A blood separator holds its sample tube in a recess in the front of its plastic cover. This part lines the recess. Datum: the centre of the mouth on the cover's face; y up, depth inwards.

- Cover: 2.4 mm wall with an opening 68.6 wide and 135 high, centred at y 2.2. Its raw edge must be hidden.
- Tube: 15.5 across. Hanging, it reaches down to y -57 and 42 deep. Gloved fingers need 20 mm beside and behind it.
- Tube mount: screwed up against the ceiling, which starts at y 63 and falls 3° inwards. Four M3 screws, 13.4 either side of the middle, 29 and 46 deep.
- The mount's swinging head and its lines pass through the ceiling over a width of 16, from 5 to 40 deep.
- Pushing a tube on takes up to 40 N.
- Wiped with alcohol and dilute bleach.
- 100 a year.

The recess must be one surface without seams, so that spilt blood can be wiped out. I vacuum form it from 6 mm flame-retardant ABS over a plug, with the show face on the tool. Recess and rim have about 400 cm² of surface, drawn from the 126 cm² inside the rim's outline, so the sheet thins to about a third: 6 mm leaves 1.9 on average, close to the 2 drawn, where 2 mm would leave only 0.6. The sheet is clamped close round the rim and blown up before the plug goes in, to spread the stretch. At the mouth the wall may be 2.3 mm at most, or it won't pass the cover's opening.

The ceiling's 3° fall serves as draft, and I give it to all four walls. The mouth is 64 × 126 and the recess 75 deep, where it has narrowed to about 56 × 118. That leaves 33 mm behind the hanging tube and over 20 on each side.

Outside, the mouth measures 68 × 130 and passes the cover's opening. A hollow rim, 87 × 147 and 4 high, covers the raw edge: it laps the opening by 9 mm at the sides and by nearly 4 at the top. Its foot is bonded to the cover.

The ceiling gets a routed slot of 19 × 39 for the head and its lines, and four 3.4 mm holes drilled in a jig for the mount's screws.

CAD program (build123d, mm):

```python
"""Recess liner."""

import math
from build123d import *

CUT = Mode.SUBTRACT
SIDES = (1, -1)


def tan(a):
    return math.tan(math.radians(a))


CLEAR_M3 = 3.4
RECESS = (64, 126)
RECESS_DEPTH = 75
RECESS_DRAFT = 3
RECESS_R = 4
BEZEL, BEZEL_H, BEZEL_R, LINER_T = (87, 147), 4, 14, 2
PIVOT_BACK = 15
PIVOT_DROP = 11.5
CHEEK_IN = 10.4
CHEEK_T = 6
YOKE_SCREWS = [(s * (CHEEK_IN + CHEEK_T / 2), y) for s in SIDES for y in (14, 31)]
CEILING_SLOT, CEILING_SLOT_Y = (19, 39), 7.5
YOKE_IN_NOSE = Pos(0, RECESS[1] / 2, 0) * Rot(-90 - RECESS_DRAFT, 0, 0) * Pos(0, PIVOT_BACK, -PIVOT_DROP)
CEILING = YOKE_IN_NOSE * Pos(0, 0, PIVOT_DROP + LINER_T)


def recess_room(grow):
    with BuildPart() as room:
        with BuildSketch(Plane.XY.offset(10)):
            RectangleRounded(*(size + 2 * grow + 20 * tan(RECESS_DRAFT) for size in RECESS), RECESS_R + grow + 4)
        extrude(amount=-RECESS_DEPTH - 10 - grow, taper=RECESS_DRAFT)
        fillet(room.edges().group_by(Axis.Z)[0], 3 + grow)
    return room.part


def bezel_bead(inset):
    """The raised rim round the recess as a solid ring, its faces set in by inset."""
    with BuildPart() as bead:
        with BuildSketch(Plane.XY.offset(-3)):
            RectangleRounded(*(size - 2 * inset + 6 * tan(5) for size in BEZEL), BEZEL_R - inset)
        extrude(amount=BEZEL_H + 3 - inset, taper=5)
        add(recess_room(inset), mode=CUT)
        fillet(bead.edges().group_by(Axis.Z)[-1], 3 - inset)
    return bead.part


with BuildPart() as liner:
    add(bezel_bead(0))
    add(bezel_bead(LINER_T), mode=CUT)
    split(bisect_by=Plane.XY)
    with BuildPart():
        add(recess_room(LINER_T))
        add(recess_room(0), mode=CUT)
        split(bisect_by=Plane.XY, keep=Keep.BOTTOM)
    with BuildSketch(Plane(CEILING)):
        with Locations((0, CEILING_SLOT_Y)):
            RectangleRounded(*CEILING_SLOT, 2.5)
        with Locations(*YOKE_SCREWS):
            Circle(CLEAR_M3 / 2)
    extrude(amount=LINER_T + 0.5, both=True, mode=CUT)

result = liner.part
```
